The fixed half of a drone arm's fold. Origin on the arm's axis at the fold face; x outward, y toward the pin, z along it, mm.

- Frame: flat at x -18, recess 34 x 3.5, four M6 threads on a 50 circle at 45°.
- Moving half: bears on x = 0 up to y 28.5. Its lug, 37.8 high with a 15 long bush at each end, turns about y 40 on a shoulder screw 10 x 60. A 2.5 rubber washer at each end wants 0.4 squeeze.
- Some folds end on a 6 mm dowel at (-10.2, 30.1).
- Latch: lever with a 12.4 slot, on a 6 mm barrel along y at x 4, z 37. Its 5 mm link pin shuts at x -7, z 36.5. Pull 2 kN.
- Cable guide 27.8 across, on the axis.
- Thrust bends the joint with 270 N m.
- One piece for all arms, two upside down.
- Outdoors; 600 a year.

Thrust presses the upper part of the joint together and pulls at the pin's lower bush, about 37 mm below. That makes 7.3 kN. The latch adds about 4.2 kN on the same land. On roughly 120 mm² of contact this is near 100 MPa, so I mill the base from 7075.

Only two lands beside the pin touch the moving half. The rest of the face lies 0.5 mm back, so the contact is always far from the arm's axis and the joint can't rock.

The fork gap is 42 mm: the lug plus two washers at 2.1 mm. That leaves 9 mm cheeks under the 60 mm shoulder, with 6 mm of metal round the pin.

A horn 12 mm wide carries the latch barrel, with a hollow behind it for the link pin. It is repeated below, so the piece works either way up. The M6 heads sink 8 mm, clear of the moving half, and a 28 mm bore passes the cables.

CAD program (build123d, mm):

```python
"""Hinge base. The fixed half: a fork for the pin with a land before each cheek, a horn for the latch, and a pilot in the corner block."""

import math
from build123d import *

FRONT_FOLD = 122
SINK = {4: 8, 6: 11}  # counterbores
CLEAR = {3: 3.4, 4: 4.5, 5: 5.5, 6: 6.6, 8: 9}
LEAD_IN = 0.5
HINGE_T, HINGE_H, HINGE_BORE, HINGE_PILOT, PILOT_L, HINGE_PCD, HINGE_SINK = 18, 60, 28, 34, 3, 50, 8
PIN_Y = 40
PIN_D = 10
LUG_R = 11
FORK_GAP = 42
FORK_LEAD_IN = 1.5
LAND_Y, FACE_RELIEF = 14, 0.5  # the halves bear on two lands by the pin; the upper land and the pin carry the thrust's 270 N m
BASE_SIDE = -29
BASE_CORNER = 12
STOP_D = 6
STOP_R = 14.2
LATCH_TOP = 42.5
PIVOT_AT = (4, 37)
HORN_W = 12
HORN_UNDER = 31
HORN_TAIL = 33.5
HORN_THROAT = 4.1
BARREL_D = 6
PIN_PRESS = 0.02
PIVOT_EYE = LATCH_TOP - PIVOT_AT[1]
UP, DOWN = (Align.CENTER, Align.CENTER, Align.MIN), (Align.CENTER, Align.CENTER, Align.MAX)


def facing(at, way):
    """A place whose z points that way."""
    return Plane(origin=at, z_dir=way).location


def bored(diameter, depth, lead_in=0):
    """A plain hole at each current location, with a chamfered mouth if it takes a fit."""
    Cylinder(diameter / 2, depth, align=DOWN, mode=Mode.SUBTRACT)
    if lead_in:
        Cone(diameter / 2, diameter / 2 + lead_in, lead_in, align=DOWN, mode=Mode.SUBTRACT)


def outline(points, radius=0):
    """A polygon with rounded corners; one radius, or one for each corner."""
    radii = radius if isinstance(radius, list) else [radius] * len(points)
    if sum(a[0] * b[1] - b[0] * a[1] for a, b in zip(points, [*points[1:], points[0]])) < 0:
        points, radii = points[::-1], radii[::-1]
    with BuildSketch() as shape:
        Polygon(*points, align=None)
        for point, r in zip(points, radii):
            if r:
                fillet(shape.vertices().sort_by_distance((*point, 0))[0], r)
    return shape.sketch


HINGE_SCREWS = [(HINGE_PCD / 2 * math.cos(a), HINGE_PCD / 2 * math.sin(a)) for a in (math.radians(45 + 90 * n) for n in range(4))]
STOP_AT = Vector(0, PIN_Y) + Vector(0, STOP_R).rotate(Axis.Z, FRONT_FOLD + math.degrees(math.asin(STOP_D / 2 / STOP_R)))

(x, z), top = PIVOT_AT, HINGE_H / 2
back, front = x - PIVOT_EYE - 2.5, x + PIVOT_EYE
with BuildPart() as base:
    with BuildSketch():
        add(outline([(-HINGE_T, BASE_SIDE), (-FACE_RELIEF, BASE_SIDE), (-FACE_RELIEF, LAND_Y), (0, LAND_Y), (0, PIN_Y + LUG_R), (-HINGE_T, PIN_Y + LUG_R)], [0, 0, 0, 0, 0, 10]))
        with Locations((0, PIN_Y)):
            Circle(LUG_R)
    extrude(amount=top, both=True)
    fillet(base.edges().filter_by(Axis.X).group_by(Axis.Y)[0], BASE_CORNER)
    with BuildSketch(Plane.XZ):  # the link's pin lies in the horn's throat
        add(outline([(-HINGE_T, top), (-FACE_RELIEF, top), (-FACE_RELIEF, HORN_UNDER), (front, HORN_UNDER), (front, LATCH_TOP), (back + 1, LATCH_TOP), (back, HORN_TAIL), (-HINGE_T, HORN_TAIL)],
                    [0, 0, 0, 0, PIVOT_EYE, PIVOT_EYE, HORN_THROAT, 0]))
        mirror(about=Plane.XZ)
    extrude(amount=HORN_W / 2, both=True)
    with Locations(facing((-HINGE_T, 0, 0), (-1, 0, 0))):
        Cylinder(HINGE_PILOT / 2 - 0.03, PILOT_L, align=UP)
    chamfer(base.edges().group_by(Axis.X)[0], LEAD_IN)
    with BuildSketch(Plane.YZ):
        with Locations((PIN_Y - LUG_R - 2.5, 0)):
            RectangleRounded(4 * LUG_R, FORK_GAP, 4.2, align=(Align.MIN, Align.CENTER))
    extrude(amount=HINGE_T + 1, both=True, mode=Mode.SUBTRACT)
    with BuildSketch(Plane.XZ):  # the relief between the lands, and the fork's mouth
        gap = FORK_GAP / 2
        half = [(-FACE_RELIEF, gap), (LUG_R - FORK_LEAD_IN, gap), (LUG_R + 1, gap + FORK_LEAD_IN + 1)]
        add(outline([*half, *((x, -z) for x, z in reversed(half))]))
    extrude(amount=PIN_Y + LUG_R, dir=(0, 1, 0), mode=Mode.SUBTRACT)
    with Locations(Plane.YZ.offset(-FACE_RELIEF)):
        bored(HINGE_BORE, HINGE_T + PILOT_L, 2 * LEAD_IN)
    with Locations(Plane.YZ), Locations(*HINGE_SCREWS):
        bored(SINK[6], HINGE_SINK)
        bored(CLEAR[6], HINGE_T)
    for at, diameter in ((Vector(0, PIN_Y), PIN_D), (STOP_AT, STOP_D - PIN_PRESS)):
        with Locations(*(facing(at + Vector(0, 0, side * top), (0, 0, side)) for side in (1, -1))):
            bored(diameter, top, LEAD_IN)
    with Locations(*(facing((x, -HORN_W / 2, side * z), (0, -1, 0)) for side in (1, -1))):
        bored(BARREL_D, HORN_W)

result = base.part
```
